A small look-around camera on a robot tilts from 40° down to 70° up, and this housing joins the camera to the servo that tilts it. The servo is a cylinder of 40 mm diameter and 32 mm length on the tilt axis; its output end faces a yoke arm, and its other end has two M3 threads on a 34 mm circle and lets out its lead 7 mm behind the axis. The camera, 19.9 mm in diameter and 30 mm long, looks square to that axis and is glued in, and a sheet visor is screwed on top. From the tilt axis as datum, the yoke's base and its screw heads lie 37 mm below. The camera's lead and the servo's must get out to the rear. It works in rain at -30 to 40 °C, for which camera and servo are themselves sealed; 30 are made a year.

Two bores that cross at right angles must be true to each other, so both go into one block of 6061, milled to 48 × 48 × 64 mm.

The servo fills the first 32 mm in a 40.2 mm bore, with 3.9 mm of wall round it. The other half is solid. Two long M3 screws pass through it from the far end into the servo, with their heads sunk 6.5 mm.

The camera's 20 mm bore lies between these screws, with 5 mm of metal to each hole. It is 22 mm deep, so the camera stands 8 mm proud, under the visor. A 13 mm hole behind it leads the cable out at the back, and a 9 mm cross hole brings the servo's lead into it.

The long edges are rounded to 5 mm. The block then sweeps a radius of 32 mm and clears the yoke's screws by 5 mm. Two M3 threads on top take the visor.

The part in build123d (millimetres):

```python
"""Head housing. x is the tilt axis, and the camera looks toward -y."""

import math
from types import SimpleNamespace as Sizes
from build123d import *

CLEAR = {3: 3.4, 4: 4.5, 5: 5.5, 6: 6.6, 8: 9, 10: 11}  # ISO 273 clearance holes
SINK = {3: 6.5, 4: 8.5, 5: 10.5, 6: 11, 8: 15}  # counterbores for ISO 4762 heads
LEAD_IN = 0.5
EYE = Sizes(wide=36, high=28, long=44, bore=20, screws=14, y=-356, lead=(-42, -314))  # another housing for the same camera; only its bore is used here
SERVO = Sizes(d=40, long=32, circle=34, horn=24, horn_high=8, horn_circle=16, seal=(24, 28, 3))
HEAD = Sizes(wide=64, side=48, rise=42)
UP = (0, 0, 1)
LEFT = (-1, 0, 0)
RIGHT = (1, 0, 0)
FRONT = (0, -1, 0)
BACK = (0, 1, 0)
CUT = Mode.SUBTRACT
FROM_ABOVE = (Align.CENTER, Align.CENTER, Align.MAX)


def at_z(spots, z):
    return [(x, y, z) for x, y in spots]


def facing(spot, way):
    """A place at spot whose z points that way."""
    return Plane(spot, z_dir=way).location


def oblong(u0, u1, v0, v1, r=0):
    return [(u0, v0, r), (u1, v0, r), (u1, v1, r), (u0, v1, r)]


def centred(wide, long, r=0):
    return oblong(-wide / 2, wide / 2, -long / 2, long / 2, r)


def outline(corners, plane=Plane.XY):
    """A sketch through corners (u, v) or (u, v, radius)."""
    points, turns = [Vector(*c[:2]) for c in corners], []
    for k, (corner, p) in enumerate(zip(corners, points)):
        a, b = (points[k - 1] - p).normalized(), (points[(k + 1) % len(points)] - p).normalized()
        r, half = corner[2] if len(corner) > 2 else 0, math.radians(a.get_angle(b)) / 2
        turns.append([p + a * (r / math.tan(half)), p + (a + b).normalized() * (r / math.sin(half) - r), p + b * (r / math.tan(half))] if r else [p])
    with BuildSketch(plane) as sketch:
        with BuildLine():
            for turn, after in zip(turns, turns[1:] + turns[:1]):
                if len(turn) == 3:
                    ThreePointArc(*turn)
                if (turn[-1] - after[0]).length > 1e-6:
                    Line(turn[-1], after[0])
        make_face()
    return sketch.sketch


def slab(corners, low, high, along="z", mode=Mode.ADD):
    """Extrudes an outline from low to high: corners are (x, y) along z, (y, z) along x, and (x, z) along y."""
    plane, way = {"z": (Plane.XY, UP), "x": (Plane.YZ, RIGHT), "y": (Plane.XZ, BACK)}[along]
    extrude(outline(corners, Plane(Vector(way) * low, plane.x_dir, plane.z_dir)), high - low, way, mode=mode)


def holes(d, deep, spots, way=UP, frame=Location()):
    """Holes that start at spots, on a face that looks that way."""
    with Locations(*[frame * facing(spot, way) for spot in spots]):
        Cylinder(d / 2, deep, align=FROM_ABOVE, mode=CUT)


def cones(d, small, spots, way=UP):
    """Chamfers of 45 degrees at the mouths of holes."""
    with Locations(*[facing(spot, way) for spot in spots]):
        Cone(small / 2, d / 2, (d - small) / 2, align=FROM_ABOVE, mode=CUT)


def seat(d, deep, spot, way=UP):
    """A bore with its lead-in."""
    holes(d, deep, [spot], way)
    cones(d + 2 * LEAD_IN, d, [spot], way)


def counterbored(m, deep, sunk, spots, way=UP):
    holes(CLEAR[m], deep, spots, way)
    holes(SINK[m], sunk, spots, way)


HEAD_EYE, VISOR_BOLTS = HEAD.wide / 2 - 13, [(18, -14), (18, 14)]

half, side = HEAD.wide / 2, HEAD.side / 2
with BuildPart() as part:
    slab(centred(HEAD.side, HEAD.side, 5), -half, half, "x")
    seat(SERVO.d + 0.2, SERVO.long, (-half, 0, 0), LEFT)
    counterbored(3, HEAD.wide - SERVO.long, 6.5, [(half, 0, z * SERVO.circle / 2) for z in (-1, 1)], RIGHT)
    seat(EYE.bore, 22, (HEAD_EYE, -side, 0), FRONT)
    holes(13, HEAD.side, [(HEAD_EYE, -side, 0)], FRONT)
    holes(9, half + HEAD_EYE, [(-half, 7, 0)], LEFT)  # for the servo's lead
    holes(3, 9, at_z(VISOR_BOLTS, side))

result = part.part
```
